Job: the handle that the fingers pull in a locking plier. It drives the jaw through one pin and a toggle link through another. Datum: the jaw pin; x runs rearward when locked, y toward the other handle.

On the jaw pin, 4.85 mm, it straddles a jaw 6.8 mm thick, which needs its swing free. At (18, 9) a second 4.85 mm pin carries a link 3 mm thick, which must not wander sideways. A release lever 8.7 mm wide lies inside the handle on a 2.5 mm cross pin at (54, 6.7), and its nose reaches 18 mm ahead of that pin. A plastic grip slides on from the rear; its 4.7 mm barb needs a hole in the finger side at x = 90.5.

The fingers pull with up to 300 N, centred near x = 70. Between the two main pins the handle then carries 6 kN of thrust. The total length behind the jaw pin must stay under 100 mm. Expect oil and damp. 200,000 a year.

Three neighbours of different widths lie between its walls, so I press a channel from 1.5 mm C45 whose width follows them. Inside it is 7 mm at the fork, 3.3 mm at the waist round the link, and 9 mm round the lever. The link keeps 0.3 mm of side play. The fork has no back, which leaves the jaw free to swing.

At x = 30 the 300 N pull makes 300 × 40 = 12 N·m on a section 12 mm deep, about 130 MPa. The pins matter more: 6 kN on two walls is 6,000 / (2 × 1.5 × 4.85) = 410 MPa of bearing pressure, so the handle is hardened and tempered.

The pin holes are finished in line through both walls after pressing. The walls are high round the link's pin, rise again round the lever's, and run low under the grip, where the paddle has to sink. A 5 mm hole takes the barb. The steel ends at x = 96.7 and is nickel plated.

CAD program (FreeCAD, mm):

```python
"""Moving handle."""

from math import atan2, cos, degrees, radians, sin, tan

import FreeCAD as App
import Part
from FreeCAD import Vector

C_IN_HANDLE = (18, 9)
PIVOT = 5
SHEET = 1.5
CHANNEL = 7
HANDLE_R, WAIST, HANDLE_W, HANDLE_END = 1.2, 3.3, 9, 96.7  # it widens toward the grip to take a pressed lever
HANDLE_BACK = [(-9, -15.6, 0), (24, 3.4, 30), (100, -10, 0)]
CREASE_X = 8  # the joggle behind the fork is coined sharp on the outside
HANDLE_WIDTHS = [(-9, CHANNEL, 0), (CREASE_X, CHANNEL, 3), (11.2, WAIST, 3), (23, WAIST, 12), (37.5, HANDLE_W, 25), (100, HANDLE_W, 0)]  # x, inside width, radius
HANDLE_SIDE = [(-6.2, 2.5, 4.8), (23, 16.8, 17), (47, 8.5, 10), (56, 11.7, 7), (70, 0, 20), (HANDLE_END, -6.8, 1), (HANDLE_END, -16, 0),
               (15.5, -16, 0), (7.7, -2.5, 1.5), (-3.1, -6.2, 4.8)]
PIN_AT = (54, 6.7)
PIN_D = 2.5
BARB_H = 0.75
BARB_HOLE = 5
MOVING_BARB_X = 67.5


def slope(a, b):
    return atan2(b[1] - a[1], b[0] - a[0])


def profile(corners):
    """A face in XY bounded by corners (x, y, radius)."""
    points = [Vector(x, y, 0) for x, y, _ in corners]
    bends = []
    for i, (x, y, r) in enumerate(corners):
        corner = points[i]
        back = (points[i - 1] - corner).normalize()
        ahead = (points[(i + 1) % len(points)] - corner).normalize()
        half = back.getAngle(ahead) / 2
        start = corner + back * (r / tan(half))
        end = corner + ahead * (r / tan(half))
        middle = corner + (back + ahead).normalize() * (r / sin(half) - r)
        bends.append((start, middle, end))

    edges = []
    for i, (start, middle, end) in enumerate(bends):
        if corners[i][2]:
            edges.append(Part.Arc(start, middle, end).toShape())
        edges.append(Part.LineSegment(end, bends[(i + 1) % len(bends)][0]).toShape())
    return Part.Face(Part.Wire(edges))


def extrude_both(face, d):
    """The face extruded by d to each side of XY."""
    return face.translated(Vector(0, 0, -d)).extrude(Vector(0, 0, 2 * d))


def trough(back, widths, r, inset=0, top=25):
    """The solid inside a pressed channel's outer skin, or with inset = SHEET inside its inner skin. back and widths are (x, y or inside width, radius)."""
    first, last = slope(*back[:2]), slope(*back[1:])
    (x0, y0, _), (xk, yk, rk), (x1, y1, _) = back
    shift, lean = inset / cos((first - last) / 2), (first + last) / 2
    knee = (xk - shift * sin(lean), yk + shift * cos(lean), rk + inset)
    floor = [(x0, y0 + inset / cos(first), 0), knee, (x1, y1 + inset / cos(last), 0)]
    side = [(x, w / 2 + SHEET, 0 if x == CREASE_X and not inset else radius) for x, w, radius in widths]

    outline = profile(side + [(x, -z, radius) for x, z, radius in reversed(side)])
    if inset:
        outline = outline.makeOffset2D(-inset)
    plan = extrude_both(outline, 40).rotated(Vector(0, 0, 0), Vector(1, 0, 0), 90)
    body = extrude_both(profile([*floor, (x1, top, 0), (x0, top, 0)]), 8).common(plan)
    edges = [
        e for e in body.Edges
        if abs(e.CenterOfMass.z) > 1 and e.CenterOfMass.y < top - 1 and e.BoundBox.XLength > 0.01
    ]
    return body.makeFillet(r + SHEET - inset, edges)


GRIP_SLOPE = degrees(slope(HANDLE_BACK[1], HANDLE_BACK[2]))
# x of the hole for the grip's barb, which lies MOVING_BARB_X along the back from its bend
BARB_HOLE_X = (
    HANDLE_BACK[1][0]
    + MOVING_BARB_X * cos(radians(GRIP_SLOPE))
    - BARB_H / 2 * sin(radians(GRIP_SLOPE))
)

part = (
    trough(HANDLE_BACK, HANDLE_WIDTHS, HANDLE_R)
    .cut(trough(HANDLE_BACK, HANDLE_WIDTHS, HANDLE_R, SHEET))
    .common(extrude_both(profile(HANDLE_SIDE), 8))
)
for x, y in [(0, 0), C_IN_HANDLE]:
    part = part.cut(Part.makeCylinder(PIVOT / 2, 20, Vector(x, y, -10)))
part = part.cut(Part.makeCylinder(PIN_D / 2, 20, Vector(*PIN_AT, -10)))
# for the grip's barb
part = part.cut(Part.makeCylinder(BARB_HOLE / 2, 16, Vector(BARB_HOLE_X, 0, 0), Vector(0, -1, 0)))

result = part.removeSplitter()
Part.show(result)
```
